The first gear on a small brushed motor.

- Shaft: plain steel, 2 mm, 9.5 mm long from the motor's face. The motor's boss is 1.6 mm high.
- Partner: a 42-tooth wheel, module 0.5, 20°, profile shift −0.5, at 12.5 mm centres. It lies 2.1 to 3.5 mm from the motor's face.
- The pinion enters the gearbox with the motor, through a 6.2 mm hole.
- Another wheel begins 7.2 mm from the motor's face and overlaps the pinion's circle.
- Speed 12,500 rpm; torque 0.7 mN m in use, 3.6 mN m stalled.
- It is fitted by hand in a vice and must not slip.
- 6,000 a year.

At 12.5 mm centres the pinion gets 2 × 12.5 / 0.5 − 42 = 8 teeth. So few would be badly undercut, so the profile is shifted by +0.5. The tips are held to 5.3 mm, which passes the 6.2 mm hole.

Moulded acetal runs quietly on the mating wheel. The difficulty is gripping a plain shaft, because only 0.63 mm of wall remains between the bore and the tooth gaps. A very tight round bore would overstrain that wall. So the bore is 1.98 mm, only 0.02 mm under the shaft, which stretches the wall by 1% all the way round, and four small ribs stand in to 1.86 mm. Each lies under a tooth, where the wall is thickest, and gives way as the shaft enters. The shaft leaves their plastic no free room, so it stretches the wall a little more, to just under 2% on average; acetal yields near 10%.

The wheel uses only 1.4 mm of the face. The pinion is 4 mm long so that the ribs grip over 3.2 mm, and it still ends short of the next wheel. A lead-in starts the shaft straight. The hold against stall torque should be tested.

CAD program (CadQuery, mm):

```python
"""Pinion. z = 0 is its end away from the motor; the shaft enters at z = 4, which sits 1.9 mm from the motor's face."""

import math
import cadquery as cq

MODULE, PRESSURE_ANGLE, BACKLASH = 0.5, 20, 0.1
SHIFT = 0.5  # plus on the pinion, minus on its wheel
PINION_TEETH = 8
PINION_TIP_D = 5.3
PINION_W, PINION_BORE = 4, 1.98
PINION_GRIP, CRUSH_RIB_R = 1.86, 0.2  # ribs in the bore stand in to this diameter
CRUSH_RIBS = PINION_TEETH // 2  # one under every second tooth, clear of the thin wall under the gaps


def polar(radius, degrees):
    return radius * math.cos(math.radians(degrees)), radius * math.sin(math.radians(degrees))


def gear_outline(teeth, shift, tip_d):
    """Involute teeth with round roots; one tooth lies on +x."""
    alpha = math.radians(PRESSURE_ANGLE)
    pitch = MODULE * teeth / 2
    base, root = pitch * math.cos(alpha), pitch + MODULE * (shift - 1.25)
    tip = tip_d / 2
    thick = MODULE * (math.pi / 2 + 2 * shift * math.tan(alpha)) - BACKLASH / 2

    def half(r):
        roll = math.acos(min(base / r, 1))
        return math.degrees(thick / (2 * pitch) + math.tan(alpha) - alpha - math.tan(roll) + roll)

    foot = root + MODULE / 4
    radii = [foot + (tip - foot) * k / 4 for k in range(5)]
    step = 360 / teeth
    outline = cq.Workplane("XY")
    for a in [step * k for k in range(teeth)]:
        outline = (
            outline.spline([polar(r, a - half(r)) for r in radii])
            .lineTo(*polar(tip, a + half(tip)))
            .spline([polar(r, a + half(r)) for r in radii[::-1]])
            .threePointArc(polar(root, a + step / 2), polar(foot, a + step - half(foot)))
        )
    return outline.wire()


def bore(d, start, end):
    """A through bore along z, with a lead-in at its start, where the pin or shaft enters."""
    return (
        cq.Workplane("XZ")
        .polyline([(0, start), (d / 2 + 0.15, start), (d / 2, start + math.copysign(0.2, end - start)), (d / 2, end), (0, end)])
        .close()
        .revolve(360, (0, 0), (0, 1))
    )


ribs = (
    cq.Workplane("XY", origin=(0, 0, 0.4))
    .polarArray(PINION_GRIP / 2 + CRUSH_RIB_R, 0, 360, CRUSH_RIBS)
    .circle(CRUSH_RIB_R)
    .extrude(PINION_W - 0.8)
)

result = (
    gear_outline(PINION_TEETH, SHIFT, PINION_TIP_D)
    .extrude(PINION_W)
    .cut(bore(PINION_BORE, PINION_W, 0))
    .union(ribs)
)
```
